A running robot of about 10 kg needs grip under its hard plastic soles, on dry asphalt and lab floors. Design the layer that touches the ground, one for each foot; that is 200 a year.

The sole's underside is flat, 60 mm wide and 140 mm long, from 76 mm ahead of the ankle axis to 64 mm behind it, with a blunt toe and a rounded heel. Its edge curves in toward both ends: it is 57 mm wide at 62 mm ahead of the axis, and 39 mm at 54 mm behind it. Above this edge the sole flares out. The shoe is held together by four screws from below, with heads of 5.5 mm, sunk into the sole. They sit 22.5 mm either side of the middle at 77 mm ahead of the axis, and 16 mm either side at 54 mm behind it. The labs must reach them without peeling anything off. The layer may be up to 4 mm thick. Landings put about 250 N on one foot.

Natural rubber grips dry asphalt well and stands abrasion, and a flat sole needs nothing but flat sheet. I choose 3 mm: 250 N spread over some 7,500 mm² is only 0.03 MPa, so thickness is there for wear, not for load.

The outline is the edge of the sole's flat itself. A plainer one, of straight lines with 14 mm corners at the toe and 22 mm at the heel, would stand up to 1.8 mm over this edge at those corners, where there is nothing to glue it to.

Round each screw I cut 6.6 mm wide, so head and key pass through. The front pair lies so far forward that it only nicks the toe's edge. At the heel, closed holes would need rubber beyond the flat: the plainer outline would leave 1.2 mm outside each, which would hang free and tear off. So there the cuts run out through the edge as notches 6.6 mm wide.

A laser cuts outline and notches in one go, with no die to pay for, and the piece is glued on.

The model, in build123d:

```python
"""Tread. y = 0 lies under the ankle axis, and the toe points to -y.

z = 0 is the face on the ground, though FOOT_Z and SHOE count their heights from the ankle axis.
"""

from build123d import *

def frame(origin, z, x=None):
    """The place at origin whose z axis (and x axis) point as given."""
    return Plane(origin=origin, z_dir=z, x_dir=x).location


def section(z, half, front, back, n_front, n_back, count=32):
    """A closed outline at z; n is 2 for an ellipse and 8 for nearly square."""
    points = []
    for k in range(count):
        c, s, _ = (Rot(0, 0, (k + 0.5) * 360 / count + 90) * Pos(1, 0)).position
        n = n_back if s > 0 else n_front
        r = (abs(c) ** n + abs(s) ** n) ** (-1 / n)
        points.append((half * r * c, (front + back) / 2 + (back - front) / 2 * r * s, z))
    return Wire([Edge.make_spline(points, periodic=True, parameters=list(range(count + 1)))])


BELOW = (0, 0, -1)
SINK = {1.6: 3.5, 2.5: 5.2, 2.9: 6.6, 3: 6.2}  # counterbores
TAPPING = 2.9
FOOT_Z = -35
SHOE_SCREWS = [frame((s * x, y, FOOT_Z), BELOW) for x, y in ((22.5, -77), (16, 54)) for s in (-1, 1)]
SHOE = ((-42, 30, -76, 64, 6, 2.6), (-37, 34, -85, 72, 7, 2.6), (-28, 36, -86, 74, 8, 2.6), (-10, 37, -86, 72, 8, 2.6), (8, 37, -85, 64, 8, 2.6), (24, 32, -85, 50, 8, 2.6),
        (32, 24, -84, 40, 8, 2.6), (35, 15, -80, 34, 8, 2.6))
TREAD_T = 3

with BuildPart() as tread:
    with BuildSketch():
        make_face(section(0, *SHOE[0][1:]).edges())  # the edge of the sole's flat
        with Locations([(p.position.X, p.position.Y) for p in SHOE_SCREWS[:2]]):
            Circle(SINK[TAPPING] / 2, mode=Mode.SUBTRACT)  # the shoe's screws stay in reach
        for x, y, _ in (p.position for p in SHOE_SCREWS[2:]):
            SlotCenterPoint((1.5 * x, y + 5), (x, y), SINK[TAPPING], mode=Mode.SUBTRACT)  # at the heel they run out through the edge
    extrude(amount=TREAD_T, dir=(0, 0, 1))

result = tread.part
```
